We need the fixed internal gear of a 5:1 planetary stage. Three planets with 36 straight teeth, module 0.5, pressure angle 20°, run on a 30 mm circle. Their faces lie at z 23 to 33, measured from the gearbox's mounting face.

The gear is clamped between a flange at z 21 and a housing shoulder at z 35, inside a 62 H6 bore. Four M3 screws pass through on a 57 circle at 45°, and a 3 mm dowel at 0° on the same circle.

At peak, each planet presses with 124 N and the gear holds 8.9 N m. Each mesh should have 0.04 mm of play, half of it from this gear. In assembly the gear is slid along the axis over planets already in place. It is greased for life. Quantity: 3,000 a year, at low cost.

The planets' circle and pitch diameter fix the pitch circle at 30 + 18 = 48 mm, so 96 teeth.

Contact stress against a 36-tooth planet at 124 N over 10 mm is only about 310 MPa. Tempered 42CrMo4 carries that without hardening. I turn the blank from tempered hollow bar, drill it in a jig and broach the teeth last, so no quench moves them.

The outside is 61.99, for a close fit in the 62 bore, and the length is 14, to fill the clamped space. The 3.4 mm screw holes leave 2.2 mm to the tooth roots and 0.8 mm to the outside. The dowel hole is 3.1. Clamping friction carries the torque first; the dowel alone would see 8.9 / 0.0285 = 310 N, 44 MPa in shear.

Tooth gaps are 0.02 wider than nominal. A 0.8 mm lead-in at both ends guides the planets in, and leaves full teeth from z 21.8 to 34.2, past both ends of their faces.

The part in CadQuery (millimetres):

```python
"""Ring gear."""

import math
import cadquery as cq

LOCATE = 0.01
BREAK = 0.4
CLEAR = {3: 3.4, 4: 4.5, 5: 5.5}
MODULE, PRESSURE_ANGLE, THINNING = 0.5, 20, 0.02
SUN_TEETH = 24
PLANET_TEETH = 36
RING_TEETH = SUN_TEETH + 2 * PLANET_TEETH
RING_D, RING_AT, RING_END, TOOTH_LEAD = 62, 21, 35, 0.8
HOUSING_CIRCLE = 57
DOWEL_HOLE = 3.1
RING_INSIDE = [(MODULE * (RING_TEETH - 2), RING_AT, TOOTH_LEAD), (MODULE * (RING_TEETH - 2), RING_END, TOOTH_LEAD)]


def polar(radius, degrees):
    return radius * math.cos(math.radians(degrees)), radius * math.sin(math.radians(degrees))


def turn(point, degrees):
    c, s = polar(1, degrees)
    return point[0] * c - point[1] * s, point[0] * s + point[1] * c


def circle_of(diameter, count, start=0):
    return [polar(diameter / 2, start + 360 * k / count) for k in range(count)]


HOUSING_HOLES = circle_of(HOUSING_CIRCLE, 4, 45)
DOWEL_AT = polar(HOUSING_CIRCLE / 2, 0)


def flank(teeth, thickness, radii):
    """Points on the involute of a tooth that lies about +x and is so thick on its pitch circle."""
    pitch, alpha = MODULE * teeth / 2, math.radians(PRESSURE_ANGLE)
    base = pitch * math.cos(alpha)
    rolls = [math.acos(min(base / r, 1)) for r in radii]
    return [polar(r, -math.degrees(thickness / 2 / pitch + math.tan(alpha) - alpha - math.tan(a) + a)) for r, a in zip(radii, rolls)]


def gear_room(teeth):
    """The outline of the room within an internal gear with a tooth on +x."""
    pitch = MODULE * teeth / 2
    head = pitch - MODULE
    up = flank(teeth, math.pi * MODULE / 2 + THINNING, (head, pitch, pitch + 1.25 * MODULE))
    down = [(x, -y) for x, y in up]
    step = 360 / teeth
    outline = cq.Workplane("XY", origin=(0, 0, RING_AT)).moveTo(*turn(up[0], step / 2))
    for k in range(teeth):
        angle = (k + 0.5) * step
        outline = (
            outline.threePointArc(turn(up[1], angle), turn(up[2], angle))
            .lineTo(*turn(down[2], angle))
            .threePointArc(turn(down[1], angle), turn(down[0], angle))
            .threePointArc(polar(head, angle + step / 2), turn(up[0], angle + step))
        )
    return outline.close()


# Straight teeth, broached last in tempered steel and not nitrided
ring = (
    cq.Workplane("XY", origin=(0, 0, RING_AT))
    .circle((RING_D - LOCATE) / 2)
    .extrude(RING_END - RING_AT)
    .edges("%CIRCLE")
    .chamfer(BREAK)
    .cut(gear_room(RING_TEETH).extrude(RING_END - RING_AT))
)
for (d, z, size), way in zip(RING_INSIDE, (1, -1)):
    lead = (
        cq.Workplane("XZ")
        .polyline([(0, z), (d / 2 + size, z), (d / 2 - size, z + 2 * way * size), (0, z + 2 * way * size)])
        .close()
        .revolve(360, (0, 0, 0), (0, 1, 0))
    )
    ring = ring.cut(lead)
ring = (
    ring.faces(">Z")
    .workplane(origin=(0, 0, RING_END))
    .pushPoints(HOUSING_HOLES)
    .hole(CLEAR[3])
    .faces(">Z")
    .workplane(origin=(0, 0, RING_END))
    .pushPoints([DOWEL_AT])
    .hole(DOWEL_HOLE)
)

result = ring
```
